- One of four corner brackets that clamp a transformer core and carry it on a cabinet plate. This one also takes the earth wire and earths the core.
- Datum: the plate, the core's rear face and the mounting bolt's centre line. The M10 or 3/8 inch mounting bolt stands 33.55 mm behind the core and needs 3 mm of adjustment each way in depth.
- Two 1/4 inch clamping bolts pass 4.7 mm outboard of that line, 17.5 and 144.4 mm above the plate. Round each is a slotted spring pin, 8 mm nominal, which presses on the core sheets in 8 mm holes. The bracket must grip both pins.
- The earth wire has an M5 ring lug, for a clinched M5 stud.
- The core spans 9.5 to 152.4 mm above the plate. The coil's liner is 17 mm inboard of the line; 60 mm is free behind the core.
- Load: 20 kg at 2 g over four feet, about 100 N each.
- 5,000 a year; the other three brackets, 15,000 a year, can share tooling.

With 20,000 brackets a year in all, a progressive die pays: one strip, 25.4 mm wide, pierced, bent once and cropped. S235 bends easily to a 3 mm inside radius.

Thickness follows from the foot load. With an M10 bolt at the outer end of the slot, the lever to the middle of the upright is 36 mm. At a pin hole the stress is 100 x 36 / (17.46 x 3² / 6) = 137 MPa, against a yield of 235. In 2 mm it would be about 310 MPa.

The upright runs the full 152.4 mm, so it backs the whole height of the core. The 11.2 x 17.5 mm slot gives an M10 bolt 3.75 mm each way.

The pin seats are reamed to 7.94 mm. That is tighter than the 8 mm holes in the sheets, so the sprung pins grip here too and join core to bracket. The lower seat starts 7.5 mm above the bend, clear of its distortion.

The 5 mm stud hole is midway in height between the bolts, where a ring lug clears both nuts.

The part in build123d (millimetres):

```python
"""Earth bracket."""

from build123d import *

TONGUE, STACK, HEIGHT = 57.15, 95, 152.4
LEG = TONGUE / 2
WIDTH = 6 * LEG
CORE_H = 5 * LEG
MID_Z = HEIGHT - CORE_H / 2
BOLT_HOLE, BOLT_EDGE = 8, 8
BOLT_X, BOLT_Z = WIDTH / 2 - BOLT_EDGE, CORE_H / 2 - BOLT_EDGE
BRACKET_W, BRACKET_T, BRACKET_R, FOOT = 25.4, 3, 3, 49.5
MOUNT_X, MOUNT_Y, SLOT_W, SLOT_L = 146.1, 162.1, 11.2, 17.5  # slots for 3/8 inch or M10 bolts
HOLE_OFFSET, SLOT_Y = BOLT_X - MOUNT_X / 2, (MOUNT_Y - STACK) / 2
PIN_SEAT = 7.94
STUD_D = 5


def angle(reach, rise, width, thickness, radius):
    """A bent strip with its heel on the x axis, one leg along y and one along z."""
    with BuildPart() as strip:
        with BuildSketch(Plane.YZ) as section:
            Rectangle(reach, thickness, align=Align.MIN)
            Rectangle(thickness, rise, align=Align.MIN)
            fillet(section.vertices().sort_by_distance((0, 0))[1], radius)
            fillet(section.vertices().sort_by_distance((0, 0))[0], radius + thickness)
        extrude(amount=width / 2, both=True)
    return strip.part


def make_bracket(hand, hole=BOLT_HOLE):
    with BuildPart() as bracket:
        add(angle(FOOT, HEIGHT, BRACKET_W, BRACKET_T, BRACKET_R))
        with BuildSketch(Plane.XZ):
            with Locations((hand * HOLE_OFFSET, MID_Z)), GridLocations(0, 2 * BOLT_Z, 1, 2):
                Circle(hole / 2)
        extrude(amount=-BRACKET_T, mode=Mode.SUBTRACT)
        with BuildSketch(), Locations((0, SLOT_Y)):
            SlotOverall(SLOT_L, SLOT_W, rotation=90)
        extrude(amount=BRACKET_T, mode=Mode.SUBTRACT)
    return bracket.part


with BuildPart() as bracket:
    add(make_bracket(1, PIN_SEAT))
    with Locations(Pos(Z=MID_Z) * Rot(X=90)):
        Hole(STUD_D / 2)  # for the earth stud

result = bracket.part
```
